At the trailing end of a pool cleaner is a hollow plastic ball, 61 mm in diameter, moulded as two halves that meet in the vertical centre plane. Design a soft strip along that seam, so that the hard ball does not scrape tile or deck when the cleaner tips back or is set down.

Angles are round the ball's centre in the seam's plane, with 90° at the top and 180° pointing backward. Cover at least 110° to 205°. The ball's wall is 4.9 mm thick behind the middle of the strip and thins to 4.6 mm at 45° to either side, and you may use up to 3 mm of it for holding. The halves are cemented together after the strip is laid in, so it can be trapped between them. It must stay on when fingers pick at it.

It sees chlorinated water, sun and light knocks. 30,000 a year are needed.

The strip has to cushion and to stay put without glue, so it is moulded in TPU and held by its own shape. A T-shaped root runs along 90° of arc. Its neck is 3 mm wide and its head 5.4 mm. It is laid in one half of the ball, and the other half closes over the head, which then cannot be pulled out. The root is 2.8 mm deep and its groove 0.1 mm deeper, so 1.7 to 2 mm of the ball's wall remains behind it.

Outside, the strip is 7.2 mm wide and runs from 100° to 214°, a little beyond what must be covered. It stands 6 mm proud in the middle, and falls to about 2.5 mm toward rounded ends, which give fingers little to catch. Its long edges are rounded too. The section is symmetrical, so the mould parts in the middle plane. The underside follows the ball, which leaves an undercut of 0.2 mm behind each long edge; the soft TPU springs over it when the strip is ejected.

CAD program (CadQuery, mm):

```python
"""Ball strip."""

from math import cos, radians, sin
import cadquery as cq

BALL_R = 30.5
STRIP_FROM, STRIP_TO = 100, 214     # degrees round the ball's centre, from +x (forward) toward +y (up)
STRIP_HALF, STRIP_RISE = 3.6, 6
ROOT_HALF, ROOT_DEPTH = 1.5, 2.8    # its T root


def polar(r, angle):
    return r * cos(radians(angle)), r * sin(radians(angle))


def strip_root(play=0):
    """The T root of the ball strip, about z."""
    neck, head, low = ROOT_HALF + play, ROOT_HALF + 1.2 + play, BALL_R - ROOT_DEPTH - play
    under = BALL_R - ROOT_DEPTH / 2 + play
    section = [(low, -head + 0.1), (under, -head), (under, -neck), (BALL_R + 1, -neck), (BALL_R + 1.2, 0), (BALL_R + 1, neck), (under, neck), (under, head), (low, head - 0.1)]
    return (
        cq.Workplane("XZ")
        .polyline(section)
        .close()
        .revolve(STRIP_TO - STRIP_FROM - 24 + play * 6, (0, 0, 0), (0, 1, 0))
        .rotate((0, 0, 0), (0, 0, 1), STRIP_FROM + 12 - play * 3)
    )


middle = (STRIP_FROM + STRIP_TO) / 2
strip = (
    cq.Workplane("XY")
    .workplane(offset=-STRIP_HALF)
    .moveTo(*polar(BALL_R + 2.5, STRIP_FROM))
    .threePointArc(polar(BALL_R + STRIP_RISE, middle), polar(BALL_R + 2.5, STRIP_TO))
    .lineTo(0, 0)
    .close()
    .extrude(2 * STRIP_HALF)
    .edges("|Z and (not >X)")
    .fillet(3)
    .faces("|Z")
    .edges()
    .fillet(2.4)
    .cut(cq.Workplane("XY").sphere(BALL_R))
    .union(strip_root())
)

result = strip
```
